- Stops coolant splash from passing between a data socket and the metal collar round it.
- Socket: 16 × 13.5 mm outside, corners R0.8, soldered to a board.
- Collar bore: 18 × 15.5 mm, corners R1.8, straight, 6 mm deep, centred on the socket.
- Pushed in from the open end after the socket is in place. It must end flush with the socket's mouth, 0.5 mm inside the collar.
- Nothing else holds it, and the socket must not be forced off centre.
- About 100 °C for years; 10,000 a year.

The gap is 1 mm all round, corners included, so the seal is a plain rectangular frame. Its wall is 1.25 mm thick and is squeezed to 1 mm, which is 20 percent. That grips the bore and needs no glue, and because it is equal on all sides it keeps the socket centred.

I mould it from liquid silicone, which keeps its spring at 100 °C. The mould parts at an end face, so no flash runs across the sealing faces.

The frame is 4 mm long. With its outer end flush with the socket's mouth, it lies wholly inside the 6 mm bore. The outer edge of the end that goes in first has a 0.5 mm chamfer, twice the squeeze, so it enters the bore without being pinched.

The part in FreeCAD (millimetres):

```python
"""Socket seal. A frame between the socket and the collar's bore, with a lead-in at z = 0; it is drawn as far into the bore as it is squeezed."""

import FreeCAD as App
import Part
from FreeCAD import Vector

LEAD = 0.5  # chamfer round the end that goes in first
JACK_ROOM = 1
JACK_R = 0.8
JACK = (16, 16, 13.5)
WINDOW, WINDOW_R = (JACK[0] + 2 * JACK_ROOM, JACK[2] + 2 * JACK_ROOM), JACK_R + JACK_ROOM
JACK_SEAL_L, JACK_SEAL_PRESS = 4, 0.25


def rounded_block(width, depth, height, radius):
    block = Part.makeBox(width, depth, height, Vector(-width / 2, -depth / 2, 0))
    uprights = [e for e in block.Edges if abs(e.CenterOfMass.z - height / 2) < 1e-6]
    return block.makeFillet(radius, uprights)


width, depth = [size + 2 * JACK_SEAL_PRESS for size in WINDOW]
seal = rounded_block(width, depth, JACK_SEAL_L, WINDOW_R + JACK_SEAL_PRESS)
seal = seal.makeChamfer(LEAD, [e for e in seal.Edges if abs(e.CenterOfMass.z) < 1e-6])
seal = seal.cut(rounded_block(JACK[0], JACK[2], JACK_SEAL_L, JACK_R))

result = seal
Part.show(result)
```
